- Job: holds one upright of a field robot's camera hoop out from the frame, and carries the upper ends of two suspension dampers.
- Datum: x fore and aft, y outward from the robot's middle, z up from the frame screws.
- Frame: a 4 mm plate with its outer face at y = 62. Two M6 screws come through it at x = ±22, z = 0.
- Upright: aluminium tube 22 x 1.5 mm, vertical, at x = -10, y = 177. It must come out with hand tools. A 4 mm cross pin in it rests on this part, with its underside at z = 15.
- Dampers: M5 screws along x at y = 105, z = 0, seated on faces at x = ±33.
- Loads: 510 N upward from a damper; 32 N m on the tube from a push at the hoop's top.
- Bodywork begins at z = 22.
- Outdoors, dust and dew. Two a year, one for each side; the sides are mirror images.

The part must reach 115 mm out from the frame, grip a tube and take damper loads on the way. I mill it from 6061-T6 as a 30 mm thick arm, the same above and below its mid-height, so one piece turned over serves the other side.

The root is 66 mm wide, which puts the damper faces at x = ±33. A 26 x 48 mm window lightens it and leaves legs 18 and 22 mm thick, enough for M5 threads 12 mm deep. Beyond the dampers it narrows to a 30 x 30 mm neck. The tube's 32 N m twists that with only about 6 MPa.

The tube sits in a 22.15 mm bore with 5 mm of metal round it. A 2 mm slit runs from the bore to the lug's end, and one M5 screw, 22 mm from the tube's axis, closes it. Its thread is in the inner half, so the head faces outward where a key reaches it. The top face at z = 15 stops the cross pin and sets the hoop's height.

The model, in build123d:

```python
"""Hoop foot."""

import functools
import math
from build123d import *

WHEELBASE = 430
WHEEL_D = 180
AXLE_Z = WHEEL_D / 2
LEAD = 0.5  # lead-in chamfer of bores and shaft ends
FOOT_THREADS = (14, 12)
MESH_SHIM = 0.5  # between gear case and pinion carrier, chosen from 0.1 to 0.9: it sets the pinion's mounting distance
HOOP_X = -10
HOOP_Y = 177
HOOP_D = 22
RAIL_Y = 58
RAIL_T = 4
RAIL_Z = (170, 250)
RAIL_OUT = RAIL_Y + RAIL_T
BAR_T = 6
PAN_HOLE_Y = 44
FOOT_T = 30
FOOT_HALF = 33
FOOT_LUG = 24
FOOT_BOSS = 16
FOOT_SLIT = 2
FOOT_SCREW_X, PINCH_X, FOOT_BORE = 22, 12, HOOP_D + 0.15
DAMPER_Y = 105
MOUNT_H = 15
TRAY = (516, 236, 2)
TRAY_Z = RAIL_Z[1] + BAR_T + MOUNT_H
CONTROLLER = (115, 105, 35)
CONTROLLER_AT = (94, 58)
CONTROLLER_PORTS = (12, 8, (10, 21))
POWER_AT = (88, -60)
POWER_PLUGS = {"pack 1": (-46, 24), "pack 2": (-46, -5), "pack 3": (-46, -19), "front": (-6, 40), "rear": (-6, 11), "radio": (-50, -29), "status": (-4, -29), "vision": (-40, -40),
               "scanner": (-28, -40), "control": (-16, -40), "computer switch": (4, -40), "drive switch": (18, -40), "stop": (30, -40), "reset": (42, -40)}
BOARD_T = 1.6
BOARD_LIFT = 5
CASE_NOSE = 44
CARRIER_L = 23.5
CARRIER_X = CASE_NOSE + MESH_SHIM
MOTOR_X = CARRIER_X + CARRIER_L
MOTOR_L = (38, 71, 16)
SERVO = (66, 30, 58)
SERVO_AT = (115, 42)
PLATE_Z = 35
PLATE_T = 5
AXLE_BOARD_AT = (128, -33)
AXLE_PLUGS = {"bridge": (-17.5, 18), "servo": (2, 18), "feed": (20, 19), "encoder": (31, 5), "bus": (31, -9.5)}
FEED_PITCH = 7.2
BRIDGE_AT = (128, 6)
AXLE_BOX = (98, 84, 23)
AXLE_BOX_AT = (127, -20)
POWER_LEAD_Y, LEAD_Z = 6.5, {"servo": 12.5, "power": 13.5, "signal": 17.5}  # heights over the plate
PITCH = {3: 0.5, 4: 0.7, 5: 0.8, 6: 1, 8: 1.25, 12: 1.5}
CLEAR = {3: 3.4, 4: 4.5, 5: 5.5, 6: 6.6}
SIDES = (-1, 1)
piece = functools.cache


def tan(angle):
    return math.tan(math.radians(angle))


def facing(at, way):
    """A place whose z axis points that way."""
    return Plane(at, z_dir=way).location


def half_section(points):
    """The half section of a round piece about Z, from (diameter, z) pairs."""
    return Face(Wire.make_polygon([(d / 2, 0, z) for d, z in points]))


class Bore(BasePartObject):
    """A flat-bottomed or through hole down the local -Z, with a lead-in chamfer."""

    def __init__(self, d, depth, lead=0.0):
        mouth = [(d + 2 * lead, 0), (d, -lead)] if lead else [(d, 0)]
        super().__init__(Solid.revolve(half_section([(0, 0), *mouth, (d, -depth), (0, -depth)]), 360, Axis.Z), mode=Mode.SUBTRACT)


class Tapped(BasePartObject):
    """A blind tapped hole down the local -Z; the core hole runs three pitches further and ends in the drill's point."""

    def __init__(self, m, depth):
        core, end = m - PITCH[m], depth + 3 * PITCH[m]
        section = half_section([(0, 0), (m, 0), (m, -depth), (core, -depth), (core, -end), (0, -end - 0.3 * core)])
        super().__init__(Solid.revolve(section, 360, Axis.Z), mode=Mode.SUBTRACT)


def axle_plug(name):
    return tuple(a + b for a, b in zip(AXLE_BOARD_AT, AXLE_PLUGS[name]))


FOOT_NECK = DAMPER_Y + 8


def foot_plan():
    x, y, r = HOOP_X, HOOP_Y, FOOT_BOSS
    with BuildSketch() as plan:
        Polygon((-FOOT_HALF, RAIL_OUT), (FOOT_HALF, RAIL_OUT), (FOOT_HALF, FOOT_NECK), (4, y - 34), (4, y - r), (FOOT_LUG, y - r), (FOOT_LUG, y + r), (x - r, y + r), (x - r, y - 34), (-FOOT_HALF, FOOT_NECK), align=None)
        fillet(plan.vertices().sort_by_distance((x - r, y + r, 0))[0], r - 1)
        fillet(plan.vertices().filter_by(lambda v: RAIL_OUT < v.Y < y - r + 1 and abs(v.X - FOOT_LUG) > 1), 7)
        with Locations((-2, RAIL_OUT + 40)):
            RectangleRounded(26, 48, 8, mode=Mode.SUBTRACT)
    return plan.sketch


@piece
def make_hoop_foot():
    """The right-hand foot, about its own mid-height; the left one is turned over."""
    x, y, r = HOOP_X, HOOP_Y, FOOT_BOSS
    with BuildPart() as foot:
        with BuildSketch():
            add(foot_plan())
            with Locations((x, y)):
                Rectangle(FOOT_LUG - x, FOOT_SLIT, align=(Align.MIN, Align.CENTER), mode=Mode.SUBTRACT)
        extrude(amount=FOOT_T / 2, both=True)
        with Locations([facing((x, y, s * FOOT_T / 2), (0, 0, s)) for s in SIDES]):
            Bore(FOOT_BORE, FOOT_T / 2, LEAD)
        with Locations([facing((s * FOOT_SCREW_X, RAIL_OUT, 0), (0, -1, 0)) for s in SIDES]):
            Tapped(6, FOOT_THREADS[0])
        with Locations([facing((s * FOOT_HALF, DAMPER_Y, 0), (s, 0, 0)) for s in SIDES]):
            Tapped(5, FOOT_THREADS[1])
        with Locations(facing((PINCH_X, y + r, 0), (0, 1, 0))):
            Bore(CLEAR[5], r)
            Bore(5, 2 * r)
    return foot.part


SOCKET_SUNK = 4


def point(frame, at=(0, 0, 0)):
    return [round(v, 3) for v in (frame * Pos(*at)).position]


AXLES = {"front": Pos(-WHEELBASE / 2, 0, AXLE_Z), "rear": Pos(WHEELBASE / 2, 0, AXLE_Z) * Rot(0, 0, 180)}
cables = []


def on(frame, *points, body="frame"):
    return [(body, Vector(point(frame, p))) for p in points]


def at(*points):
    return on(Location(), *points)


def lead(d, stations, finish="black rubber", r=None):
    """A cable along straight runs between the stations, with each corner rounded as widely as the runs allow, up to r."""
    names, points = zip(*stations)
    runs = [b - a for a, b in zip(points, points[1:])]
    ways = [run.normalized() for run in runs]
    wants = [0, *(tan(a.get_angle(b) / 2) for a, b in zip(ways, ways[1:])), 0]
    fits = [run.length / max(a + b, 0.001) for run, a, b in zip(runs, wants, wants[1:])]
    through = [(names[0], points[0], ways[0])]
    for k in range(1, len(runs)):
        back = wants[k] * min(r or 5 * d, fits[k - 1], fits[k])
        for spot, way in ((points[k] - ways[k - 1] * back, ways[k - 1]), (points[k] + ways[k] * back, ways[k])):
            if (spot - through[-1][1]).length > 1 and (spot - points[-1]).length > 1:
                through.append((names[k], spot, way))
    through.append((names[-1], points[-1], ways[-1]))
    cables.append({"d": d, "finish": finish, "through": [[name, [round(v, 2) for v in spot], [round(v, 3) for v in way]] for name, spot, way in through]})


def power_plug(name, height, pin=0):
    """Down from that height into a plug of the power board."""
    x, y = (a + b for a, b in zip(POWER_AT, POWER_PLUGS[name]))
    return at((x + pin, y, height), (x + pin, y, TRAY_Z + 8 + BOARD_T))


def computer_socket(size, place, ports, column, row, start):
    """From x = start into a socket in the face of a computer that looks that way."""
    pitch, count, rows = ports
    y, z = place[1] + (column - (count - 1) / 2) * pitch, TRAY_Z + TRAY[2] + rows[row]
    return at((start, y, z), (place[0] + math.copysign(size[0] / 2 - SOCKET_SUNK, start - place[0]), y, z))


def control_socket(column, row, start):
    return computer_socket(CONTROLLER, CONTROLLER_AT, CONTROLLER_PORTS, column, row, start)


def wire_axle(end, frame):
    def here(*points):
        return on(frame, *points, body=f"{end} axle")

    top, terminal, tail = PLATE_Z + PLATE_T, BRIDGE_AT[0] + 18, MOTOR_X + sum(MOTOR_L)
    board, (low, mid, high) = top + BOARD_LIFT + BOARD_T, (top + z for z in LEAD_Z.values())
    wall = AXLE_BOX_AT[0] + AXLE_BOX[0] / 2
    lead(6, here((tail, POWER_LEAD_Y, 0), (tail + 18, POWER_LEAD_Y, 0), (tail + 18, POWER_LEAD_Y, mid), (terminal, POWER_LEAD_Y, mid)), "red rubber")
    x, y = axle_plug("encoder")
    lead(3.5, here((tail - 3, -16, 0), (tail - 3, y, 0), (tail - 3, y, high), (x, y, high), (x, y, board)), "grey rubber", 11)
    x, y = axle_plug("servo")
    lead(3.5, here((x, SERVO_AT[1] - SERVO[1] / 2, low), (x, 12, low), (x, 0, high), (x, y, high), (x, y, board)), "orange rubber", 11)
    x, y = axle_plug("bridge")
    lead(3.5, here((x, BRIDGE_AT[1] + 2, board), (x, BRIDGE_AT[1] + 2, high), (x, y, high), (x, y, board)), "grey rubber")
    x, y = axle_plug("feed")
    for s, finish in zip(SIDES, ("red rubber", "black rubber")):
        lead(3, here((terminal - 4 + 2 * s, BRIDGE_AT[1] - 10, board + 9), (x + s * FEED_PITCH / 2, y, board + 9), (x + s * FEED_PITCH / 2, y, board)), finish)
    power = here((terminal, 0, mid), (wall - 12, -POWER_LEAD_Y, mid), (200, -POWER_LEAD_Y, mid)) + on(frame, (212, -PAN_HOLE_Y, mid))
    x, y = axle_plug("bus")
    bus = here((x, y, board), (x, y, high), (201, y, high))
    if end == "front":
        lead(6, power + at((-3, -PAN_HOLE_Y, 190), (-12, -50, 255), (-12, -50, 347)) + power_plug(end, 347), "red rubber", 19)
        under_pan = at((-12, -20, 160), (-10, PAN_HOLE_Y, 157))
        lead(3.5, bus + under_pan + at((-10, PAN_HOLE_Y, 232), (0, 39, 255)) + control_socket(2, 1, 0), "violet rubber", 13)
    else:
        lead(6, power + at((3, PAN_HOLE_Y, 200), (12, 0, 305), (12, 0, 356)) + power_plug(end, 356), "red rubber", 19)
        lead(3.5, bus + at((12, PAN_HOLE_Y, 222), (6, 28, 266)) + control_socket(1, 1, 6), "violet rubber", 13)


for end, frame in AXLES.items():
    wire_axle(end, frame)

result = make_hoop_foot()
```
